The user fills and empties a syringe pipette by pushing this slider up and down the front of the grip. Datum: the slider's top edge in its upper position, and the syringe's axis.

- Grip: flat front face 17.5 mm in front of the axis, with a slot 8.5 wide from 2 above the datum to 57.5 below.
- Travel is 50 mm; the slider must end it downward on the slot's lower end.
- Rack behind the slot: front face at 15.1. It has two windows, each from 1.35 to 3.05 mm off centre and from 0.05 above to 5.9 below. The rack's rear face beside them, where a catch can hold, is at 13.0.
- Behind the rack the dial's sleeve turns, up to 11.3 mm in radius about the axis. A pawl 3 mm wide runs down the middle of the rack's rear, on the 2.7 mm bar between the windows, and so laps 0.15 mm over each window. Nothing may touch either.
- It goes on once the rack is inside the grip, from the front, with no access behind.
- Finger force up to 20 N either way; hands may be gloved and wet.
- 20,000 a year, wiped with alcohol.

With access only from the front, the slider has to snap in. Two prongs 1.1 mm thick pass through the rack's windows, and barbs spring out behind it. Each prong bends in by 0.4 mm over a free length of 4.8 mm, a strain of 1.5 × 1.1 × 0.4 / 4.8² = 3 %. Acetal takes that for a single assembly, and it also slides well on the grip.

The prongs shouldn't take the blow at the end of travel. A separate tongue, 8.3 mm wide, stands below them and meets the slot's end. It starts from a rib across the hollow back, and a 0.6 mm gap leaves the prongs' free ends clear of it.

Outside, the slider is 13 mm wide and 23 mm high. A ledge at the top stands 5 mm proud of the finger face, to push against, and six cross ribs help a wet glove. The back is hollow with 1.7 mm walls, for even cooling in the injection mould. It runs 0.2 mm clear of the grip.

The model, in CadQuery:

```python
"""Fill slider."""

import cadquery as cq

DRAFT = 0.6
FIT = 0.2  # play of a moulded spigot in its socket
PITCH = 1
TEETH = 49
FILL = (TEETH + 1) * PITCH  # 5 mL; the last millimetre is a reserve, so that the last dose is whole
BODY_Z = 107
SLIDER_Z = 256
FRONT = -17.5
SLOT_W = 8.5
SLOT_BOTTOM = 91.5
SLOT_TOP = 151
RACK_FRONT = -15.1
CREST_Y = -11.7
RACK_HEAD_Y = -13
SLIDER_W, SLIDER_H, SLIDER_Y, THUMB_Y, THUMB_H = 13, 23, -23.4, -28.4, 4.2
PRONG_X, PRONG_T, PRONG_H, PRONG_GAP, BARB = 3, 1.1, 5.8, 0.6, 0.45


def facing_front(y, z=0):
    """The plane (x, z) at y; its normal points to the front."""
    return cq.Workplane("XZ", origin=(0, y, z))


def rounded(e):
    """The outer edges of the thumb rest and of the front."""
    c = e.Center()
    if c.y < THUMB_Y + 0.01:
        return True
    return c.y < SLIDER_Y + 0.01 and c.z < -THUMB_H + 0.2 and (abs(c.x) > 1 or c.z < 1 - SLIDER_H)


back, wall = FRONT - 0.2, 1.7
floor = SLIDER_Y + wall
heel, stop_bottom = BODY_Z + SLOT_TOP - 0.6 - SLIDER_Z, BODY_Z + SLOT_BOTTOM + FILL - SLIDER_Z
inner, catch, tip = PRONG_X - PRONG_T, RACK_HEAD_Y + 0.1, CREST_Y - 0.15

plan = (
    cq.Sketch()
    .rect(SLIDER_W, SLIDER_H)
    .vertices("<Y").fillet(4.5)
    .reset()
    .vertices(">Y").fillet(1.5)
    .reset()
)
scoop = (
    cq.Workplane("YZ", origin=(-SLIDER_W, 0, 0))
    .polyline([(THUMB_Y, 0.1 - THUMB_H), (THUMB_Y, -2 * SLIDER_H), (SLIDER_Y, -2 * SLIDER_H), (SLIDER_Y, -THUMB_H)])
    .close()
    .extrude(2 * SLIDER_W)
    .edges("|X").edges(">Y").edges(">Z").fillet(3.2)
)
slider = (
    facing_front(back, -SLIDER_H / 2)
    .placeSketch(plan)
    .extrude(back - THUMB_Y, taper=1)
    .cut(scoop)
)
slider = slider.edges().filter(rounded).fillet(1.1)

ridges = (
    cq.Workplane("YZ", origin=(-(SLIDER_W - 4) / 2, 0, 0))
    .pushPoints([(SLIDER_Y + 0.4, -9.2 - 2.1 * k) for k in range(6)])
    .circle(0.8)
    .extrude(SLIDER_W - 4)
)
slider = slider.union(ridges)

# Hollow back
hollow = (
    cq.Sketch()
    .rect(SLIDER_W - 2 * wall, SLIDER_H - 2 * wall)
    .vertices("<Y").fillet(4.5 - wall)
    .reset()
)
slider = slider.cut(facing_front(back, -SLIDER_H / 2).placeSketch(hollow).extrude(back - floor, taper=1))
for x0, x1 in ((-4.7, -3.6), (-1.6, 1.6), (3.6, 4.7)):
    slider = slider.cut(
        facing_front(floor + 0.5)
        .center((x0 + x1) / 2, (-3.2 - 1.9) / 2)
        .rect(x1 - x0, 3.2 - 1.9)
        .extrude(4, taper=DRAFT)
    )

# The tongue, on a rib from wall to wall, meets the slot's lower end; the prongs spring clear of it, their barbs snap behind the rack, and the heels bear on it
bottom = stop_bottom - 0.05
for half, top, end in (
    (SLIDER_W / 2 - 1, 0.2 - PRONG_H, back),
    (SLOT_W / 2 - FIT / 2, -PRONG_H - PRONG_GAP, RACK_FRONT - 0.1),
):
    slider = slider.union(
        cq.Workplane("ZX", origin=(0, floor - 0.1, 0))
        .center((bottom + top) / 2, 0)
        .rect(top - bottom, 2 * half)
        .extrude(end - (floor - 0.1), taper=DRAFT)
    )

barb = PRONG_X + BARB
barbed = [
    (inner - 0.1, floor - 0.1),
    (barb + 0.1, floor - 0.1),
    (barb + 0.05, back),
    (PRONG_X, back),
    (PRONG_X, catch),
    (barb, catch),
    (barb, catch + 0.25),
    (PRONG_X - 0.3, tip),
    (inner, tip),
]
prong = (
    cq.Workplane("XY", origin=(0, 0, -PRONG_H))
    .polyline(barbed)
    .close()
    .extrude(PRONG_H - 0.1)
    .union(
        cq.Workplane("XY", origin=(0, 0, -1))
        .moveTo(inner, FRONT + 0.6)
        .lineTo(PRONG_X, FRONT + 0.6)
        .lineTo(PRONG_X, RACK_FRONT - 0.05)
        .lineTo(inner, RACK_FRONT - 0.05)
        .close()
        .extrude(heel + 1)
    )
)
slider = slider.union(prong).union(prong.mirror("YZ"))

result = slider
```
